Seal the lid of an electronics housing on a robot that is splashed with water, at 0 to 50 °C. The housing's flat rim is 124.4 × 92.4 mm outside, with 7.2 mm corner radii, and 116 × 84 mm inside, with 3 mm radii. Eight screws, all outside the rim, pull the lid down on hard stops that leave a 2 mm gap above it. Lid and housing are thin printed plastic, 1.5 and 1.2 mm, and bend under a stiff seal. Crews open the lid for repairs. Each robot has two such housings, so 80 seals a year.

Thin plastic between eight screws can't squeeze solid rubber evenly: the lid would bow up between them. So the seal is soft closed-cell foam, which keeps water out and needs little force.

The stops set the gap at 2 mm. A 3 mm sheet is then squeezed by a third, enough to take up the unevenness of printed faces.

The ring follows the rim exactly, 4.2 mm wide all round. That uses the whole sealing width, and since the screws are outside, no holes break it. It is laser-cut from sheet in one piece, so there is no joint to leak, and a crew can replace it when the foam has taken a set.

The part in OpenSCAD (millimetres):

```openscad
// Box gasket.

$fn = 96;

board_r = 2;
board_size = [114, 82];
box_play = 1;
box_rim = 4.2;
gasket_t = 3;
eps = 0.01;

// The room round a board, grown all round.
module box_outline(size, grow) {
    offset(r = board_r + box_play + grow)
        square([size.x - 2 * board_r, size.y - 2 * board_r], center = true);
}

module gasket_outline(size) {
    difference() {
        box_outline(size, box_rim);
        box_outline(size, 0);
    }
}

linear_extrude(gasket_t)
    gasket_outline(board_size);
```
